Nine separately wound teeth close into a servo motor's stator ring, and this sheet is one layer of one tooth, in a stack 65.8 mm long. With radii from the motor's axis, the ring is gripped by a heated tube of 50 H7 bore, surrounds a rotor 29.4 mm across, and has a joint to the next tooth 20° either side of the centre line, where finished teeth slide together along the shaft; each tooth takes 60 turns of 0.45 mm wire behind a 0.18 mm liner, and an end insulator with a 1.58 mm peg at radius 22.9 mm. The flux alternates at up to 400 Hz, the ring's peak torque is 6.4 N m, and the yearly need is about 20 million.

At 400 Hz eddy currents matter, so I choose 0.35 mm M270-35A, stamped and stacked in a progressive die.

The outside is 50.1 mm, which the 50 H7 tube grips 0.075 to 0.1 mm tight. The 30.2 mm bore leaves a 0.4 mm running gap. The tooth is 5.2 mm wide. The yoke narrows to 2.6 mm at the joints, half the tooth, because the tooth's flux splits two ways there. The 8.8 mm shoe spreads the flux and leaves a 1.6 mm slot mouth.

A dovetail tongue on one joint and a groove on the other, with 0.02 mm of play, lock the teeth into a ring before the tube goes on.

One dimple, 4 × 1 mm and 0.3 mm high, joins each sheet to the next. It lies lengthwise in the tooth, in line with the flux, so it blocks little of it. A 1.5 mm hole in the yoke takes the insulator's peg as a press fit.

The model, in CadQuery:

```python
"""Stator lamination."""

import math
import cadquery as cq

BORE = 50  # H7
TEETH = 9
TOOTH_PITCH = 360 / TEETH
SHEET_T = 0.35
STATOR_D, STATOR_BORE = 50.1, 30.2  # the housing is shrunk on at 200 C, 0.075 to 0.1 tight, and grips up to 150 C; air gap 0.4
TOOTH_W, SHOE_W = 5.2, 8.8
SLOT_FROM, SLOT_TO, SLOT_R = 16.2, 21.1, 0.3
TONGUE_AT, TONGUE_NECK, TONGUE_H, TONGUE_FLARE = 23.7, 1.1, 0.8, 15  # a dovetail, so the teeth lock into a ring
TONGUE_R, TONGUE_PLAY = 0.2, 0.02
TOOTH_INTERLOCKS = ([(18.7, 0)], (4, 1), 0.3)  # places, size, height; in line with the flux and clear of the yoke
INTERLOCK_GRIP = 0.02
PEG_AT = 22.9
PEG_HOLE = 1.5
ON_BASE = (False, True, False)


def lean(depth, angle):
    return depth * math.tan(math.radians(angle))


def flank(x):
    """The point at X = x on the edge of a tooth's share of the ring."""
    return x, lean(x, TOOTH_PITCH / 2)


def interlock(long, wide, high):
    """The trapezoid by which an interlock is pushed up, along X."""
    return (
        cq.Workplane("XZ")
        .polyline([(-long / 2, 0), (long / 2, 0), (long / 2 - high, high), (high - long / 2, high)])
        .close()
        .extrude(wide / 2, both=True)
    )


def lamination(sheet, thickness, locks):
    """A sheet with interlocks, each pressed between the sheared flanks of the next."""
    places, (long, wide), high = locks
    for x, y in places:
        sheet = sheet.union(interlock(long, wide, high).translate((x, y, thickness)))
        sheet = sheet.cut(interlock(long, wide - INTERLOCK_GRIP, high).translate((x, y, 0)))
    return sheet


def dovetail(play):
    """The tongue, or with play its groove, standing on the joint line."""
    high = TONGUE_H + play
    neck = TONGUE_NECK / 2 + play
    top = neck + lean(high, TONGUE_FLARE)
    return (
        cq.Workplane("XY")
        .polyline([(-neck, 0), (neck, 0), (top, high), (-top, high)])
        .close()
        .extrude(SHEET_T)
        .edges("|Z and >Y")
        .fillet(TONGUE_R + play)
        .translate((TONGUE_AT, 0, 0))
    )


def tooth():
    corners = [(x, side * flank(x)[1]) for x, side in ((SLOT_TO, -1), (BORE, -1), (BORE, 1), (SLOT_TO, 1))]
    slot_corners = cq.selectors.BoxSelector(
        (STATOR_BORE / 2 + 0.1, -SHOE_W / 2 - 0.1, -SHEET_T),
        (SLOT_TO + 0.1, SHOE_W / 2 + 0.1, 2 * SHEET_T),
    )
    return (
        cq.Workplane("XY")
        .polyline(corners)
        .close()
        .extrude(SHEET_T)
        .union(cq.Workplane("XY").box(SLOT_TO, TOOTH_W, SHEET_T, centered=ON_BASE))
        .union(cq.Workplane("XY").box(SLOT_FROM, SHOE_W, SHEET_T, centered=ON_BASE))
        .intersect(cq.Workplane("XY").circle(STATOR_D / 2).extrude(SHEET_T))
        .cut(cq.Workplane("XY").circle(STATOR_BORE / 2).extrude(SHEET_T))
        .edges("|Z")
        .edges(slot_corners)
        .fillet(SLOT_R)
        .union(dovetail(0).rotate((0, 0, 0), (0, 0, 1), TOOTH_PITCH / 2))
        .cut(dovetail(TONGUE_PLAY).rotate((0, 0, 0), (0, 0, 1), -TOOTH_PITCH / 2))
    )


sheet = lamination(tooth(), SHEET_T, TOOTH_INTERLOCKS)

result = sheet.cut(cq.Workplane("XY").center(PEG_AT, 0).circle(PEG_HOLE / 2).extrude(SHEET_T))
```
